This piece closes the open middle of a robot's elbow, so that visitors see a clean bright surface there and no cable or finger gets in. Two side plates stand 42 mm apart across the joint, with ends rounded to a 38 mm radius about the elbow's axis; on the inner face of one sits a reducer with a flange 70 mm across and 14 mm thick. A motor in the forearm swings round the same axis and comes within 41 mm of it. The barrel carries no working load, and 20 are needed a year.

A plain ring does the whole job. It is 76 mm outside, flush with the rounded plate ends, and clears the swinging motor by 3 mm.

The bore is 70.2 mm. It slips over the reducer's flange with 0.1 mm all round, and that flange centres it. At 42 mm long the ring just fills the space between the plates, which keep it in place, so it needs no screws and shows none.

That leaves a wall of 2.9 mm, stiff enough to turn without chatter and to shrug off a knock. Chamfers of 0.4 mm at both ends help it over the flange and take off the sharp edges.

Aluminium 6061-T6 keeps weight off the arm and comes as thick-walled tube, so little has to be bored out. Turning leaves the even, bright surface that visitors look at.

The part in CadQuery (millimetres):

```python
"""Elbow barrel."""

import cadquery as cq

FLANGE = 70
ARM_HALF = 21
BARREL_R = 38
LEAD_IN = 0.4

result = (
    cq.Workplane("XY")
    .circle(BARREL_R)
    .circle((FLANGE + 0.2) / 2)
    .extrude(2 * ARM_HALF)
    .edges("%CIRCLE")
    .chamfer(LEAD_IN)
)
```
